Both hoses of our air cylinder plug in at the rear, so the air for its front end has to travel forward outside the barrel. This tube carries it. It lies between two covers whose facing surfaces are 49 mm apart. Each has a smooth socket, 8 mm across and 5.5 mm deep, with a lead-in at the mouth.

The sockets' axis is 48 mm from the cylinder's, and the barrel is 87 mm outside, which leaves 4.5 mm from the tube's axis to the barrel. Tie screws draw the covers onto the barrel, and the tube must not hold them apart. It should come out freely when the cylinder is opened for new seals.

The piston has 4,872 mm² on this side and moves at about 100 mm/s. Pressure is 0.7 MPa in use and 0.8 MPa in the leak test. The air is oiled and may carry some water. One per machine, 1,000 a year.

A plain tube with a seal at each end needs no thread and lifts out when the covers part. It is brass C360, which does not rust in damp air and turns cleanly. A sawn length is turned and grooved at both ends.

It is 59.5 mm long and 7.9 mm in diameter. The sockets could take 60 mm, so 0.25 mm stays free at each end and the covers close on the barrel, not on the tube. It clears the barrel by about 0.6 mm.

Each end has a groove 2 mm wide with a 5.5 mm root, for an O-ring of 1.5 mm cord. The socket leaves 1.25 mm for the cord, a squeeze of 17%.

The bore is 3.5 mm. Air passes at 4,872 × 0.1 / 9.6 = 51 m/s, and 1 mm of wall remains under the grooves. There the hoop stress is 0.8 × 3.5 / (2 × 1) = 1.4 MPa. A 4.5 mm bore would leave only 0.5 mm of wall.

The model, in build123d:

```python
"""Transfer tube."""

from build123d import *

EDGE = 0.3
HOOD_REAR = 122
COVER_FRONT, FRONT_COVER_T, REAR_COVER_T = 31, 18, 24
BARREL_FRONT, BARREL_REAR = COVER_FRONT + FRONT_COVER_T, HOOD_REAR - REAR_COVER_T
BARREL_L = BARREL_REAR - BARREL_FRONT
TUBE_D = 7.9
TUBE_BORE = 3.5
SOCKET_D, SOCKET_DEPTH, TUBE_END_PLAY = 8, 5.5, 0.25
TUBE_L = BARREL_L + 2 * (SOCKET_DEPTH - TUBE_END_PLAY)
TUBE_SEAL_AT, TUBE_GROOVE_D, TUBE_GROOVE_W = 2.3, 5.5, 2  # for O-ring 5.5 x 1.5
UP = (Align.CENTER, Align.CENTER, Align.MIN)


def ring(outside, bore, length, align=UP):
    with BuildPart(mode=Mode.PRIVATE) as part:
        Cylinder(outside / 2, length, align=align)
        Hole(bore / 2)
    return part.part


def groove(outside, root, width):
    return ring(outside, root, width, Align.CENTER)


with BuildPart() as part:
    Cylinder(TUBE_D / 2, TUBE_L, align=UP)
    chamfer(part.edges().filter_by(GeomType.CIRCLE), EDGE)
    with Locations((0, 0, TUBE_SEAL_AT), (0, 0, TUBE_L - TUBE_SEAL_AT)):
        add(groove(SOCKET_D, TUBE_GROOVE_D, TUBE_GROOVE_W), mode=Mode.SUBTRACT)
    Hole(TUBE_BORE / 2)

result = part.part
```
